A mobile robot's front bumper hangs below its chassis on two posts, and we need the post: 100 a year. Its top bears against a flat plate, and its foot carries a second plate whose upper face lies 119 mm lower. An M8 screw enters each end on the post's axis, 13 mm deep from above and 12 mm from below; the two posts' axes are 45 mm apart across the robot. In the worst case the robot pushes against a wall with 400 N, acting rearwards 95 mm below the upper plate and shared by both posts. Indoor use, dry.

The post must keep two plates parallel and resist a rearward push. Each post takes 200 N × 95 mm = 19 N m at its top. With one central screw, that moment pries about the post's edge, so a wide foot matters more than a strong section.

I take 45 mm slotted profile in 6063, sawn to 119 mm. Half its width is 22.5 mm, which leaves 19 / 0.0225 = 844 N on the M8 screw, little for that size. Two posts at 45 mm pitch then stand side by side and fill the pitch.

The profile's 6.8 mm core hole already suits an M8 thread, so each end needs only a tap, 20 mm deep, which clears both screws. The saw cuts must be square, since the end faces align the bumper. Three of each post's four slots stay free for brackets; the other post covers the fourth.

The model, in OpenSCAD:

```openscad
// Bumper post, upright along z: its foot is at z = 0, on the lower plate, and the upper plate lies at z = 119.

$fn = 96;

CHASSIS_Z = 182;
HANGER_PLATE = [200, 120, 4];
CARRIER_Z = 75;
GUIDE_STACK = 16;
TONGUE_TOP = CARRIER_Z - GUIDE_STACK;
BIG = 45;
SLOT = 8.2;
CORE_HOLE = 6.8;
SLOT_SHAPE = [4.5, 20, 12.5, 2.5];  // slot 8 profiles: lip, room across, depth, taper
THREAD = 8;
THREAD_DEPTH = 20;
long = CHASSIS_Z - HANGER_PLATE[2] - TONGUE_TOP;
eps = 0.01;

module slot(size) {
    lip = SLOT_SHAPE[0];
    room = SLOT_SHAPE[1];
    depth = SLOT_SHAPE[2];
    taper = SLOT_SHAPE[3];
    h = size / 2;
    polygon([
        [SLOT / 2, h + eps], [SLOT / 2, h - lip], [room / 2, h - lip],
        [room / 2, h - depth + taper], [room / 2 - taper, h - depth],
        [taper - room / 2, h - depth], [-room / 2, h - depth + taper],
        [-room / 2, h - lip], [-SLOT / 2, h - lip], [-SLOT / 2, h + eps]
    ]);
}

module corner_voids() {
    for (x = [-16.5, 16.5], y = [-16.5, 16.5])
        translate([x, y]) square(7, center = true);
}

module slot_section(size) {
    difference() {
        hull() {
            square([size, size - 2], center = true);
            square([size - 2, size], center = true);
        }
        for (a = [0 : 90 : 270]) rotate(a) slot(size);
        corner_voids();
        circle(d = CORE_HOLE);
    }
}

module end_threads(long, size, depth) {
    for (z = [-eps, long - depth])
        translate([0, 0, z]) cylinder(d = size, h = depth + eps);
}

difference() {
    linear_extrude(long) slot_section(BIG);
    end_threads(long, THREAD, THREAD_DEPTH);
}
```
